Stacks of five thin diaphragms seal the two hand valves of a gas panel, which makes 10,000 diaphragms a year. A stack, 0.5 mm thick at most, lies in a 20.2 mm bore with its rim clamped on a flat land round an 18 mm opening; a button 8 mm across pushes its middle down 0.53 mm onto a plastic seat, 4.6 to 7 mm across, whose top is 0.25 mm above the land, and on release the stack must lift clear of the seat by itself. Dry nitrogen or argon at 207 bar presses from below, a metal ring can back the open stack outside an 8.2 mm bore, and the valve has to last 3,000 shut-offs at -40 to +74 °C without letting gas past the rim.

The stack has to be its own return spring, so each foil is pressed into a shallow dome, 0.6 mm high over the free 18 mm. That holds its middle 0.35 mm above the seat when open. The full stroke of 0.53 mm stops 0.07 mm short of the rim's plane, so the dome is never pushed through to the other side.

Thin layers keep the bending stress low. The dome's radius is 67.8 mm, and flattening it, which bends the foil both ways at once (Poisson's ratio 0.3), stresses a 0.1 mm foil to 195,000 × 0.05 / (67.8 × (1 - 0.3)) = 205 MPa. One 0.5 mm sheet would see 1,030 MPa from bending alone.

Gas pressure and stretching add to this. I estimate 1,250 MPa at the end of the stroke, which is high and must be proved by a life test. It calls for 301 foil rolled to a hard spring temper.

The foils, 20 mm across, are cut, pressed and electropolished. The outer 1 mm stays flat, to seal metal to metal on the land.

CAD program (build123d, mm):

```python
"""Valve diaphragm."""

from build123d import *

FOIL_D = 20
FOIL_FREE = 18
FOIL_T = 0.1
DOME = 0.6
DOME_LEVELS = [(0, DOME), (FOIL_FREE / 2, 0), (FOIL_D / 2, 0)]


def foil_section(levels, t):
    """Half section of a diaphragm through (radius, height): a dome from the axis, and two arcs between other unlike heights."""
    with BuildSketch(Plane.XZ, mode=Mode.PRIVATE) as section:
        with BuildLine():
            for up in (0, t):
                points = [Vector(r, z + up) for r, z in levels]
                for a, b in zip(points, points[1:]):
                    if a.Y == b.Y:
                        Line(a, b)
                    elif a.X == 0:
                        TangentArc(a, b, tangent=(1, 0))
                    else:
                        TangentArc(a, (a + b) / 2, tangent=(1, 0))
                        TangentArc(b, (a + b) / 2, tangent=(-1, 0))
            for r, z in (levels[0], levels[-1]):
                Line((r, z), (r, z + t))
        make_face()
    return section.sketch


with BuildPart() as foil:
    revolve(foil_section(DOME_LEVELS, FOIL_T), Axis.Z)

result = foil.part
```
